Crews start and stop a flood pump robot at a panel on its upright rear corner. The panel carries the instruments and closes an opening in the 2 mm hood.

Measured from the opening's centre:
- The opening is 310 mm wide and 224 mm high.
- Six M4 threads lie round it, at 0 and ±154 mm across and ±121 mm up.

It holds:
- a pressure gauge with a 58 mm case and three M4 screws on a 70 mm circle;
- a display of 86 × 62 mm, with a rear boss of 44 × 38 mm and two M4 screws 64 mm apart;
- four devices with 22 mm necks: charge lamp, key switch, push switch and stop button. The stop button stands 33 mm high.

Gloved hands must reach the stop button at once, while display, gauge and push switch are shielded from knocks. Rain and mud are usual. 50 a year.

The answer is a shallow tray. Its floor lies 18 mm behind the rim, so gauge, display and push switch stay below the surface, while the stop button stands 15 mm proud.

The sides slope at 45°, which leaves room for gloved fingers at the edge. A flat rim 19 mm wide covers the opening and takes the six screws. Outside, the tray measures 342 × 256 mm.

On the 268 × 182 mm floor, gauge and display sit side by side above a row of four 22.4 mm holes. These are 68 mm apart, so a glove presses one device at a time. The stop button gets the end of the row.

Stainless 304 of 1.5 mm needs no paint that keys and mud would scratch. It is cut by laser and folded. The corners stay open as narrow slits, which saves welding and lets some rain into the hood.

The gauge's three screw holes are 4.5 mm wide, with loose M4 nuts and threadlocker behind them. Clinch nuts would need no spanner behind the tray. But in 304 these must be of hardened stainless, and they need about 7 mm from their centre to the nearest edge; the gauge's 59 mm hole leaves 5.5 mm. The loose nuts, 7 mm across flats, clear the gauge's case by about 2 mm. The gauge is fitted before the tray is screwed to the hood, and the tray comes off to change it.

The part in CadQuery (millimetres):

```python
"""Control panel. A tray with sloping sides and a rim; the rim's front lies on z = 0."""

import math
import cadquery as cq

SIDES = (-1, 1)
CLEAR = {3: 3.4, 4: 4.5, 5: 5.5, 6: 6.6, 8: 9, 10: 11, 12: 13.5, 16: 17.5, 20: 22, 22: 22.4}
PANEL_W = 342
PANEL_H = 256
PANEL_RIM = 19
PANEL_DEEP = 18
PANEL_T = 1.5
GAUGE_AT = (-68, 44)
GAUGE_CASE = 58
GAUGE_PCD = 70
DISPLAY_AT = (62, 44)
DISPLAY_STUDS = 64
SWITCHES = [(-108 + 68 * k, -38) for k in range(4)]


def ring(d, count, start=0):
    return [(d / 2 * math.cos(a), d / 2 * math.sin(a)) for a in (math.radians(start + 360 * k / count) for k in range(count))]


def bend(a, b, normal, angle, t, r):
    """The bend, of inner radius r, at the edge a-b of a sheet that lies left of it and rises along normal. A positive angle folds down."""
    way = (b - a).normalized()
    start = a + normal * (-r if angle > 0 else r + t)
    end = start + way * (1 if angle > 0 else -1)
    section = cq.Face.makeFromWires(cq.Wire.makePolygon([a, b, b + normal * t, a + normal * t], close=True))
    return cq.Solid.revolve(section, abs(angle), start, end)


def folded(facets, t):
    """Sheet on facets that run anticlockwise seen from the metal's side; facets that share an edge are joined by a bend."""
    normals = [sum((a.cross(b) for a, b in zip(f, f[1:] + f[:1])), cq.Vector()).normalized() for f in facets]
    flats, seams = [list(f) for f in facets], []
    for j, child in enumerate(facets[1:], 1):
        i, p, q = next((i, p, q) for i, f in enumerate(facets[:j]) for p in range(len(f)) for q in range(len(child))
                       if (f[p - 1] - child[q]).Length + (f[p] - child[q - 1]).Length < 0.01)
        way = (facets[i][p] - facets[i][p - 1]).normalized()
        angle = math.atan2(normals[i].cross(normals[j]).dot(way), normals[i].dot(normals[j]))
        setback = (t if angle > 0 else 2 * t) * math.tan(abs(angle) / 2)
        for flat, k, inward in ((flats[i], p, normals[i].cross(way)), (flats[j], q, way.cross(normals[j]))):
            for end, neighbour in ((k - 1, k - 2), (k, (k + 1) % len(flat))):
                edge = flat[neighbour] - flat[end]
                flat[end] = flat[end] + edge * (setback / edge.dot(inward))
        seams.append((i, p, j, q, way, math.degrees(angle)))
    solids = [cq.Solid.extrudeLinear(cq.Face.makeFromWires(cq.Wire.makePolygon(f, close=True)), n * t)
              for f, n in zip(flats, normals)]
    for i, p, j, q, way, angle in seams:
        a, b = flats[i][p - 1], flats[i][p]
        a, b = a + way * max((flats[j][q] - a).dot(way), 0), b + way * min((flats[j][q - 1] - b).dot(way), 0)
        solids.append(bend(a, b, normals[i], angle, t, t))
    return solids[0].fuse(*solids[1:], tol=1e-4).clean()


PANEL_SCREWS = [(i * (PANEL_W / 2 - 17), j * (PANEL_H / 2 - 7)) for i in (-1, 0, 1) for j in SIDES]


def edge(k, inset, z, short):
    along, out = ((PANEL_W, PANEL_H), (PANEL_H, PANEL_W))[k % 2]
    turn = cq.Location(cq.Vector(0, 0, 0), cq.Vector(0, 0, 1), -90 * k)
    return [cq.Vector((turn * cq.Location(cq.Vector(s * (along / 2 - inset - short), out / 2 - inset, z))).toTuple()[0])
            for s in SIDES]


floor = [edge(k, PANEL_RIM + PANEL_DEEP, -PANEL_DEEP, 3) for k in range(4)]
brim = [edge(k, PANEL_RIM, 0, 1) for k in range(4)]
rim = [edge(k, 0, 0, 0.5) for k in range(4)]
strips = [[a[1], a[0], b[0], b[1]] for inner, outer in ((floor, brim), (brim, rim)) for a, b in zip(inner, outer)]

panel = (
    cq.Workplane("XY")
    .newObject([folded([[p for e in floor for p in e], *strips], PANEL_T)])
    .pushPoints(PANEL_SCREWS)
    .circle(CLEAR[4] / 2)
    .cutBlind(-PANEL_T)
)

gauge_screws = [(GAUGE_AT[0] + x, GAUGE_AT[1] + y) for x, y in ring(GAUGE_PCD, 3, 90)]
display_screws = [(DISPLAY_AT[0] + s * DISPLAY_STUDS / 2, DISPLAY_AT[1]) for s in SIDES]
window = cq.Sketch().rect(46, 40).vertices().fillet(3).reset()
panel = (
    panel.copyWorkplane(cq.Workplane("XY", origin=(0, 0, -PANEL_DEEP)))
    .pushPoints(SWITCHES)
    .circle(CLEAR[22] / 2)
    .cutBlind(-PANEL_T)
    .pushPoints([GAUGE_AT])
    .circle(GAUGE_CASE / 2 + 0.5)
    .cutBlind(-PANEL_T)
    .pushPoints(gauge_screws + display_screws)
    .circle(CLEAR[4] / 2)  # for loose nuts: clinch nuts would sit too near the case's hole
    .cutBlind(-PANEL_T)
    .pushPoints([DISPLAY_AT])
    .placeSketch(window)
    .cutBlind(-PANEL_T)
)

result = panel
```
